- Drives the last wheel of a servo's gearbox and is itself turned by a wheel fixed on it.
- Datum: the top face of the gear just below, on the same axis. Heights in mm above it.
- Runs free on a fixed, hardened 1.2 mm pin, at up to 290 rpm, both ways.
- Driven wheel: 31 teeth, module 0.3, 20°, shifted in by 0.45 module, 6.0 mm away, from 1.49 to 3.49 high; lowest 0.15 bevelled.
- The wheel it carries: hardened steel, 1.2 thick, bore 3.0, underside at 0.04. It brings in 0.079 N m at stall.
- A fixed face lies above it at 3.69.
- At stall the driven wheel takes 0.245 N m, a tooth force of 53 N.
- Greased for life; 100,000 pieces a year.

With 53 N on a 9-tooth pinion, flank pressure settles the steel. Over 1.85 mm of contact it is about 1,750 MPa at the pitch point at stall, so the piece is 16MnCr5, turned, reamed, hobbed and case-hardened to 60 HRC over a tough core.

The teeth run the full length, so one hobbing pass cuts everything. Over the lowest 1.2 mm they are turned down to stubs 3.02 mm across, which press into the carried wheel's 3.0 mm bore. That wheel is hard, so the stubs can't bite, and friction carries the 0.079 N m. A tighter fit would squeeze the 1.23 mm bore, which has only 0.03 mm of play on the pin.

The full teeth above the stubs are 3.5 mm across and form a shoulder for the wheel. The piece is 3.61 mm long, leaving 0.04 mm of play at each end. Its upper end is bevelled so the driven wheel slides into mesh.

CAD program (OpenSCAD, mm):

```openscad
// Third pinion. z = 0 is its underside, 0.04 above the brief's datum.

$fn = 96;
eps = 0.01;

SMALL_LEAD_IN = 0.15;
PRESSURE_ANGLE = 20;
SHIFT = 0.45;
PINION_THINNING = 0.015;
PINION_TOPPING = 0.035;
PINION_MODULE = 0.3;
PINION_COUNT = 9;
END_PLAY = 0.04;  // at each thrust face
LAST_GAP = 0.25;  // under the output gear
LUG_GAP = 0.2;    // over the output gear
GEAR_3_W = 1.2;
OUTPUT_W = 2.0;
WHEEL_BORE = 3.0;
STUB_PRESS = 0.02;  // the hardened wheel takes no bite, and a tighter fit would close its pinion on the pin
PIN_BORE = 1.23;
PINION_3_L = GEAR_3_W + LAST_GAP + OUTPUT_W + LUG_GAP - END_PLAY;
CHAMFER = 0.1;

tip_r = PINION_MODULE * (PINION_COUNT + 2 + 2 * SHIFT) / 2 - PINION_TOPPING;
root_r = PINION_MODULE * (PINION_COUNT - 2.5 + 2 * SHIFT) / 2;
pitch_r = PINION_MODULE * PINION_COUNT / 2;
base_r = pitch_r * cos(PRESSURE_ANGLE);
foot_r = root_r + 0.2 * PINION_MODULE;
tooth = PINION_MODULE * (PI / 2 + 2 * SHIFT * tan(PRESSURE_ANGLE)) - PINION_THINNING;

// The involute function, in degrees.
function inv(a) = tan(a) * 180 / PI - a;

// Half the angle of a gap at radius r; below the base circle the flanks are radial.
function half_gap(r) =
    180 / PINION_COUNT - tooth / (2 * pitch_r) * 180 / PI
    - inv(PRESSURE_ANGLE) + inv(acos(min(base_r / r, 1)));

function flank(r, side) = [r * cos(half_gap(r)), side * r * sin(half_gap(r))];

// A round-bottomed gap between two teeth, centred on +x.
module tooth_gap() {
    steps = 16;
    radii = [for (k = [0 : steps]) base_r + (tip_r + 0.01 - base_r) * pow(k / steps, 1.5)];

    foot = flank(foot_r, 1);
    rise = foot[0] - root_r;
    bottom_r = (foot[1] * foot[1] + rise * rise) / (2 * rise);
    bottom_a = asin(foot[1] / bottom_r);

    polygon([
        [tip_r + PINION_MODULE, 0],
        for (k = [steps : -1 : 0]) flank(radii[k], -1),
        for (k = [-8 : 8])
            [root_r + bottom_r * (1 - cos(bottom_a * k / 8)), bottom_r * sin(bottom_a * k / 8)],
        for (k = [0 : steps]) flank(radii[k], 1)
    ]);
}

// The gaps between the teeth of an involute gear, with a tooth on +x.
module tooth_gaps() {
    for (i = [0 : PINION_COUNT - 1])
        rotate((i + 0.5) * 360 / PINION_COUNT)
            tooth_gap();
}

// The pinion's blank: the stub for its wheel, the teeth, and their ends bevelled to slide into mesh.
module blank() {
    stub_r = (WHEEL_BORE + STUB_PRESS) / 2;
    rotate_extrude()
        polygon([
            [PIN_BORE / 2 + SMALL_LEAD_IN, 0],
            [stub_r - CHAMFER / 2, 0],
            [stub_r, CHAMFER],
            [stub_r, GEAR_3_W],
            [tip_r, GEAR_3_W],
            [tip_r, PINION_3_L - SMALL_LEAD_IN],
            [root_r - CHAMFER / 2, PINION_3_L],
            [PIN_BORE / 2, PINION_3_L],
            [PIN_BORE / 2, SMALL_LEAD_IN]
        ]);
}

difference() {
    blank();
    translate([0, 0, -eps])
        linear_extrude(PINION_3_L + 2 * eps)
            tooth_gaps();
}
```
